Carries the propeller motor of a 5.4 kg drone, 1,200 a year. Positions are from the motor's axis, in mm.
- Motor mount: a cross with four M3 holes on a 34 square, lying on the front face. The motor must come off from the front, without taking the nose apart.
- The shaft's end, 8 across, turns level with the mount's rear face and must not rub.
- Loads: 33 N thrust forwards, 0.6 N m torque.
- Nose, inside, at the front face: ±36 wide, from 24.7 below to 36.2 above.
- Two level plates behind, 3 thick, centred 20 above and 20 below the axis. Each has two prongs that reach forward to the front face, from ±27 out to the nose walls.
- Three motor leads with plugs 5.2 across pass through above the shaft.
- Cooling air has to get past the motor into the nose.

Screws that are reached only from the front need fixed nuts behind. I press T-nuts into four 4 mm holes from the rear, and their 3.6 mm barrels set the thickness: 4 mm birch plywood. Strength would ask for less. Thrust bends the plate between nuts and prongs by 16.5 N × 14.5 mm on each side, which is about 2 MPa.

The plate fills the nose, 72 × 61 mm. Four notches, 3.2 mm high, are open to the side edges, so the firewall slides on to the prongs from the front and is glued there. Thrust then passes into the prongs as shear.

A 10 mm hole clears the shaft's end. The leads go through a slot of 13 × 6 mm, 14.5 above the axis: the plugs pass one by one, and the three leads lie side by side. Two upright slots, 20 × 10, let the air in beside the mount. The laser cuts everything in one pass.

The model, in OpenSCAD:

```openscad
// Firewall.

$fn = 96;

BOARD = 5;  // fuselage, ribs, fin and elevons
THICK_PLY = 3;
FIREWALL_T = 4;
SLOT_PLAY = 0.2;
HALF_W = 102;
NOSE_X = 144;
SHOULDER_X = 76;
PLAN = [[SHOULDER_X, -HALF_W], [NOSE_X, -HALF_W + NOSE_X - SHOULDER_X]];
KEEL = [[108, 6], [NOSE_X, 47]];
NOSE_DECK = [[SHOULDER_X, 133], [NOSE_X, 101]];
MOTOR_X = 138;
MOTOR_Z = 69;
MOUNT_T = 3;  // the motor's cross mount is screwed to the firewall from the front
MOUNT_PITCH = 34;
MOUNT_NUT_D = 4;
FIREWALL_FACE = MOTOR_X - MOUNT_T;
MOTOR_BEARER_ZS = [MOTOR_Z - 20, MOTOR_Z + 20];
PRONG_Y = 27;
FIREWALL_SLOT_Y = 24;
MOTOR_LEAD_Z = 14.5;
CORNER_R = 1;
eps = 0.1;

// The second coordinate at x of a line through two points, moved to its left by depth.
function level(line, x, depth = 0) =
    let (a = line[0], d = line[1] - line[0])
    a[1] + (d[1] * (x - a[0]) + depth * norm(d)) / d[0];

// Half the clear width of the fuselage.
half = -level(PLAN, FIREWALL_FACE, BOARD);
low = level(KEEL, FIREWALL_FACE, BOARD) - MOTOR_Z;
high = level(NOSE_DECK, FIREWALL_FACE) - MOTOR_Z;

module slot(length, width) {
    hull()
        for (side = [-1, 1])
            translate([side * (length - width) / 2, 0])
                circle(d = width);
}

linear_extrude(FIREWALL_T)
    difference() {
        translate([0, (low + high) / 2])
            offset(r = CORNER_R)
                square([2 * (half - CORNER_R), high - low - 2 * CORNER_R], center = true);

        circle(r = 5);  // clears the shaft's end

        for (sx = [1, -1], sy = [1, -1])
            translate([sx * MOUNT_PITCH / 2, sy * MOUNT_PITCH / 2])
                circle(d = MOUNT_NUT_D);

        for (side = [1, -1], z = MOTOR_BEARER_ZS)
            translate([side * half, z - MOTOR_Z])
                square([2 * (half - PRONG_Y), THICK_PLY + SLOT_PLAY], center = true);

        for (side = [1, -1])
            translate([side * FIREWALL_SLOT_Y, 0])
                rotate(90)
                    slot(20, 10);  // cooling air

        translate([0, MOTOR_LEAD_Z])
            slot(13, 6);  // passes the motor's bullet plugs
    }
```
